Beside the ball recess of a soccer robot, the round skirt and the curved front wall meet in a sharp tip that rams other robots. This part backs both sheets there and ties the two decks together.

Origin at the robot's centre, ball side −x, heights from the middle of the bay, in mm:

- Decks: 60 apart, with a 3.4 hole each at radius 98, bearing 138.5°.
- Skirt: inside radius 107; 2.6 holes at bearing 139°, heights ±13.
- Front wall: back face radius 49 about (−105, 20); 3.2 holes on that arc at 61° from +x, heights 0 and ±20.
- Screws: tapping, 2.9 × 9.5 through decks and front wall, 2.2 × 6.5 through the skirt.
- A wheel 52 across turns about a radial axle at bearing 120°, its centre at radius 93.5. Stay clear of it.
- A light gate's holder hangs under the upper deck, its flat side at x −70.2, from y 55 to 67 and heights 10 to 30. Stay clear of it too.
- The opposite tip is the mirror image.

Four a year.

A tip that gets rammed needs backing right across both sheets, so this is a block that fills the wedge, not a bracket. It is printed upright in PLA, 60 mm high, and touches both decks.

Its outer faces follow the skirt's 107 mm radius and the wall's 49 mm radius, so both sheets lie on it. The back is slanted parallel to the wheel's axle and clears the tread by 1.7 mm. Inward the block ends at x −70.6, 0.4 mm short of the gate's holder.

The deck screws get pilots of 2.3 mm, 9.2 mm deep, in both ends. The wall has three of the same size and the skirt two of 1.7 mm, 6.5 mm deep. Skirt and wall pilots would cross if they lay at one height; at ±13 against 0 and ±20 they pass each other.

Everything is symmetrical about mid-height. Turned end for end, the same print fits the opposite tip.

The model, in OpenSCAD:

```openscad
// Tip post. Fills a tip between the decks. Turned end for end, it fits the other tip.

$fn = 96;

TAP29_PILOT = 2.3;
TAP22_PILOT = 1.7;
DECK_R = 107;
BAY_H = 60;
WALL_T = 1;  // skirt and front wall
// the face that the ball meets: its back, half of its flat, its arcs; the league allows a depth of 30
RECESS_X = -57;
RECESS_FLAT = 20;
RECESS_R = 48;
RECESS_CENTRE = [RECESS_X - RECESS_R, RECESS_FLAT];
POST_CIRCLE_R = 98;
SKIRT_SCREW_Z = [-13, 13];  // from the middle of the bay
PILOT_DEPTH = 6.5;
DEEP_PILOT_DEPTH = 9.2;
TIP_SCREW_BEARING = 138.5;
TIP_SKIRT_BEARING = 139;
TIP_BACK_SLANT = 60;  // lets a tip post's back pass the wheel
// how far a tip post runs along the skirt, inward, and along the wall
TIP_BACK_BEARING = 135;
TIP_BACK_X = -70.6;
TIP_WALL_ANGLE = 50;
// angles on the recess arc count from its flat
WALL_SCREW_ANGLE = 61;
WALL_SCREW_Z = [-20, 0, 20];
// two small holes in a tip post, behind the wall
TIP_MARK_ANGLE = 54.5;
TIP_MARK_DEPTH = 2;
CORNER_R = 1;
ARC_STEPS = 24;
eps = 1;  // how far the plan runs past its back before it is trimmed

function polar(r, bearing, centre = [0, 0]) = centre + r * [cos(bearing), sin(bearing)];

function arc(r, start, end, centre = [0, 0], first = 0) =
    [for (i = [first:ARC_STEPS]) polar(r, start + (end - start) * i / ARC_STEPS, centre)];

// At a point, with its z level and along a bearing.
module facing(point, z, bearing) {
    translate([point.x, point.y, z]) rotate([0, 90, bearing]) children();
}

module on_skirt(bearing, z, r = DECK_R) {
    facing(polar(r, bearing), z, bearing) children();
}

// On an arc of the recess, looking toward the ball.
module on_wall(angle, z, r = RECESS_R + WALL_T) {
    facing(polar(r, angle, RECESS_CENTRE), z, 180 + angle) children();
}

// A pilot hole, centred on the face that it enters.
module pilot(d, depth) {
    cylinder(d = d, h = 2 * depth, center = true);
}

span = norm(RECESS_CENTRE);
lean = atan2(RECESS_CENTRE.y, RECESS_CENTRE.x);
TIP_BEARING = lean - acos((pow(DECK_R, 2) + pow(span, 2) - pow(RECESS_R + WALL_T, 2)) / (2 * DECK_R * span));
TIP = polar(DECK_R, TIP_BEARING);  // where the rim meets the recess
TIP_ANGLE = atan2(TIP.y - RECESS_CENTRE.y, TIP.x - RECESS_CENTRE.x);
TIP_SCREW = polar(POST_CIRCLE_R, TIP_SCREW_BEARING);

back = polar(DECK_R, TIP_BACK_BEARING);
on_arc = polar(RECESS_R + WALL_T, TIP_WALL_ANGLE, RECESS_CENTRE);
knee = [TIP_BACK_X, back.y - (TIP_BACK_X - back.x) * tan(TIP_BACK_SLANT)];

// The corners on the skirt and the wall are round, the two at the back are sharp.
module plan() {
    wall_slope = 2 / (TIP_BACK_X - on_arc.x);
    intersection() {
        offset(r = CORNER_R) offset(delta = -CORNER_R)
            polygon(concat(
                arc(DECK_R, TIP_BACK_BEARING, TIP_BEARING),
                arc(RECESS_R + WALL_T, TIP_ANGLE, TIP_WALL_ANGLE, RECESS_CENTRE, first = 1),
                [
                    [TIP_BACK_X + eps, on_arc.y + 2 + eps * wall_slope],
                    [TIP_BACK_X + eps, knee.y - eps * tan(TIP_BACK_SLANT)]
                ]
            ));
        translate([TIP_BACK_X - DECK_R, 0]) square(DECK_R);
    }
}

module post() {
    difference() {
        linear_extrude(BAY_H, center = true) plan();
        for (z = [-BAY_H / 2, BAY_H / 2])
            translate([TIP_SCREW.x, TIP_SCREW.y, z]) pilot(TAP29_PILOT, DEEP_PILOT_DEPTH);
        for (z = SKIRT_SCREW_Z)
            on_skirt(TIP_SKIRT_BEARING, z) pilot(TAP22_PILOT, PILOT_DEPTH);
        for (z = WALL_SCREW_Z)
            on_wall(WALL_SCREW_ANGLE, z) pilot(TAP29_PILOT, DEEP_PILOT_DEPTH);
        for (z = SKIRT_SCREW_Z)
            on_wall(TIP_MARK_ANGLE, z) pilot(TAP22_PILOT, TIP_MARK_DEPTH);
    }
}

post();
```
